Balls of 40 mm queue in a 43 mm upright duct. From the rear, a turning steel disc reaches in and holds the column; once a turn a notch in it lets balls drop. We need the springy piece opposite the disc. It props the balls against the rim, and gives way when the notch closes on a ball, at no more than 2 N.

Datum is the duct's axis at the disc's lower face. The disc is 1.5 thick and its rim stands 16 behind the axis. With the piece at rest the gap to the rim should be 37 to 38 mm, and it must open to 40. The duct's front wall has its inner face 21.5 in front of the axis and runs down to 43.5 below the disc. Room for movement ends 25.1 in front. The duct is made in two halves that close from the sides and can be given any pocket you need. Up to 82 turns a minute, 20,000 machines a year.

The gap has to grow by 2.5 mm at under 2 N, again and again, without marking a ball. A thin steel leaf would do it but needs a fixing and a safe edge. I mould blade and mounting in one piece from acetal, which is springy and slides well.

The blade stands 32.5 mm above its crossbar. It tapers from 14 to 6 mm in width and from 1.5 to 1 mm in thickness, so the bending is spread along it. That gives about 0.6 N/mm: 1.5 N at 2.5 mm, with 1.5 × 32.5 / 5.25 = 9 MPa at the root, low for acetal.

Its back stands 22.5 mm in front of the axis. The tip then leaves 37.5 mm to the rim, and there is 2.6 mm to move in. The crossbar, 32 x 10 mm, is simply trapped between the duct's halves, with no screw. The tip's edge toward the balls is rounded where they come down onto it.

The part in FreeCAD (millimetres):

```python
"""Gate spring. Drawn on its back: y points up, with the disc's lower face at y = 291, and z points toward the balls from the spring's back, 22.5 in front of the duct's axis. It bears the waiting balls with the disc's rim, and gives way to one that the notch closes on."""

import FreeCAD as App
import Part
from FreeCAD import Vector

GATE_ROOT = (250, 260)
GATE_HALF = 16
GATE_W = (14, 6)
GATE_T = (1.5, 1)
DISC_T = 1.5
DISC_Z = 291


def prism(points, way):
    """Extrudes the closed outline through the points along the vector."""
    return Part.Face(Part.makePolygon(points + points[:1])).extrude(way)


(low, high), (root, tip), top = GATE_ROOT, GATE_T, DISC_Z + DISC_T

side = prism(
    [Vector(-GATE_W[0] / 2, y, z) for y, z in ((high, 0), (top, 0), (top, tip), (high, root))],
    Vector(GATE_W[0], 0, 0),
)
tip_edge = [e for e in side.Edges if e.CenterOfMass.distanceToPoint(Vector(0, top, tip)) < 1e-4]
side = side.makeFillet(tip / 2, tip_edge)

outline = prism(
    [
        Vector(-GATE_W[0] / 2, high, 0),
        Vector(GATE_W[0] / 2, high, 0),
        Vector(GATE_W[1] / 2, top, 0),
        Vector(-GATE_W[1] / 2, top, 0),
    ],
    Vector(0, 0, root),
)

block = Part.makeBox(2 * GATE_HALF, high - low, root, Vector(-GATE_HALF, low, 0))
block = block.makeFillet(1, [e for e in block.Edges if abs(e.Length - root) < 1e-4])

spring = side.common(outline).fuse(block).removeSplitter()

result = spring
Part.show(result)
```
